Children must not reach the coin cell in a small remote control, so this cover over it may open only with a screwdriver. The datum is the remote's back plane and the centre of its 49 × 29 mm pill outline, x toward the keys. The cover sits on the base 2.5 mm up, fills the end at negative x, and continues the neighbouring face, which is 9.5 mm high with a 3 mm rounded edge and a 1.2 mm wall. That face ends in an arc of 32 mm radius centred at x = −36.5. Below lie the circuit board, top at 4.2 mm, and the cell's clip, up to 7.4 mm. An M2 screw rises at x = −19.6 to 7.7 mm. The cover slides off toward negative x; 100,000 a year.

One screw has to hold the whole cover, so the far edge needs a hold of its own. Two tongues, 2.2 mm wide and 1 mm thick, reach under the neighbouring face at y = ±10.9. With the screw in, the cover can neither lift nor slide.

It is an ABS moulding with the same 1.2 mm wall and 3 mm rounded edge as the face, so the two read as one surface with a thin curved seam. The ceiling at 8.3 mm clears the cell's clip by 0.9 mm.

The cell will be changed several times, and a screw cut into plastic would wear its thread. A 5.2 mm boss therefore takes a brass M2 insert, 3 mm long, set in hot. The hole goes on above the insert to give the screw's tip room. The mould opens straight: its two halves meet at the open end, where the cavity forms the tops of the tongues.

The model, in FreeCAD:

```python
"""Remote cover."""

import math

import FreeCAD as App
import Part
from FreeCAD import Vector

DRAFT, BOSS_DRAFT = 0.6, 1
PLAY = 0.2
THIN_BOARD = 0.8
REMOTE_L, REMOTE_W, REMOTE_H, REMOTE_ROUND, REMOTE_SEAM = 49, 29, 9.5, 3, 2.5
COVER_X, COVER_ARC = -4.5, 32
REMOTE_WALL = 1.2
REMOTE_BOARD_Z = 3.4
COVER_SCREW = (-19.6, 0)
INSERT = (3, 2, 3)
TONGUE, TONGUE_X, TONGUE_Y = (4, 2.2, 1), -6.8, 10.9


def tan(angle):
    return math.tan(math.radians(angle))


SLOPE = tan(DRAFT)


def posts(d, start, end, spots, draft=BOSS_DRAFT):
    """Drafted round posts or holes along z: d across at start, wider toward end."""
    high = abs(end - start)
    along = Vector(0, 0, 1 if end > start else -1)
    return Part.makeCompound([
        Part.makeCone(d / 2, d / 2 + high * tan(draft), high, Vector(x, y, start), along)
        for x, y in spots
    ])


def pin_holes(d, floor, mouth, spots):
    """Cored holes, d across at the mouth."""
    return posts(d - 2 * abs(mouth - floor) * SLOPE, floor, mouth, spots, DRAFT)


def pill(grow, top, rounding):
    """The remote's outline, drafted from the seam up to a rounded top."""
    high = top - REMOTE_SEAM
    x = (REMOTE_L - REMOTE_W) / 2
    r = REMOTE_W / 2 + grow
    r_top = r - high * SLOPE
    up = Vector(0, 0, 1)

    middle = Part.Face(Part.makePolygon([
        Vector(-x, -r, REMOTE_SEAM),
        Vector(-x, r, REMOTE_SEAM),
        Vector(-x, r_top, top),
        Vector(-x, -r_top, top),
        Vector(-x, -r, REMOTE_SEAM),
    ])).extrude(Vector(2 * x, 0, 0))
    ends = []
    for cx, turn in ((-x, 90), (x, -90)):
        center = Vector(cx, 0, REMOTE_SEAM)
        end = Part.makeCone(r, r_top, high, center, up, 180)
        end.rotate(center, up, turn)
        ends.append(end)

    body = middle.multiFuse(ends).removeSplitter()
    rim = [e for e in body.Edges if e.BoundBox.ZMin > top - 0.01]
    return body.makeFillet(rounding, rim)


def remote_lid(boss, hole, screws):
    """Face and cell cover before the curved seam parts them."""
    board_top, ceiling = REMOTE_BOARD_Z + THIN_BOARD, REMOTE_H - REMOTE_WALL
    cavity = pill(-REMOTE_WALL, ceiling, REMOTE_WALL)
    return (
        pill(0, REMOTE_H, REMOTE_ROUND)
        .cut(cavity)
        .fuse(posts(boss, board_top, ceiling, screws))
        .cut(pin_holes(hole, ceiling, board_top, screws))
    )


under = REMOTE_H - REMOTE_WALL - 0.1
tongues = Part.makeCompound([
    Part.makeBox(*TONGUE, Vector(TONGUE_X - TONGUE[0] / 2, y - TONGUE[1] / 2, under))
    for y in (-TONGUE_Y, TONGUE_Y)
])

result = (
    remote_lid(INSERT[0] + 2.2, INSERT[0], [COVER_SCREW])
    .fuse(tongues)
    .common(posts(2 * (COVER_ARC - PLAY), REMOTE_H + 1, 0, [(COVER_X - COVER_ARC, 0)]))
    # Two tongues slide under the face
    .fuse(tongues.translated(Vector(0, 0, -TONGUE[2])))
    .removeSplitter()
)
Part.show(result)
```
